Splash water must not enter a housing (IP54) where an M12 plug and its two screws pass the wall. The seal lies between the wall's flat inner face and a clamping flange.

- The flange has a slot 15 mm wide and 0.8 mm deep, open at both ends; metal lands beside it stop on the wall.
- The flange is 26 mm long, with round ends.
- The plug's M12 thread passes through the centre.
- M3 screws pass 10 mm to each side of it, along the slot.
- All three threads go right through the flange; sealant closes them.
- Oil mist is possible.
- 400 a year.

Three holes need sealing in a space 26 mm long. Separate O-rings would need three grooves, so one flat gasket covers them all. NBR stands oil mist, and the outline is cut from sheet without a tool.

It is 1 mm thick in a 0.8 mm slot, so it is squeezed by 20 % once the lands meet the wall. An outline 14.6 mm wide all along would have 0.2 mm on each side to spread. That is too little, as rubber keeps its volume: between the plug and the screws, 14.6 x 1 = 14.6 mm² of rubber would meet 15 x 0.8 = 12 mm² of slot. The rest would have to creep out at the slot's ends, and two M3 screws can hardly press it that far, so the lands would stay off the wall. The outline is therefore a disc of 14.6 mm round the plug, joined to a strip 26 mm long and 6 mm wide with round ends over the screws. This leaves 1.3 mm round each screw hole and fills about half of the slot, so the lands meet the wall. Only right beside the plug is the slot just full, with 1.2 x 1 = 1.2 mm² of rubber in 1.5 x 0.8 = 1.2 mm²; what a thicker sheet adds there moves round the plug into the free room next to it.

The centre hole is 12.2 mm and the screw holes are 3.4 mm. Between them 2.2 mm of rubber remains. The narrowest places are beside the plug, with 1.2 mm, and round the screws, with 1.3 mm. The strip's round ends follow the screw holes and reach the flange's ends.

The part in build123d (millimetres):

```python
"""M12 gasket."""

import functools
from build123d import *

GASKET_PLAY = 0.2
M12_SCREWS = 20
M12_FLANGE_D = 26
M12_SLOT_W = 15
M12_GASKET_T = 1
M12_STRIP_W = 6  # over the screws; beside it the slot stays free for the squeezed rubber


@functools.cache
def make_m12_gasket():
    with BuildPart() as gasket:
        with BuildSketch():
            Circle(M12_SLOT_W / 2 - GASKET_PLAY)
            SlotOverall(M12_FLANGE_D, M12_STRIP_W, rotation=90)
            Circle(6.1, mode=Mode.SUBTRACT)
            with PolarLocations(M12_SCREWS / 2, 2, 90):
                Circle(1.7, mode=Mode.SUBTRACT)
        extrude(amount=M12_GASKET_T)
    return gasket.part


result = make_m12_gasket()
```
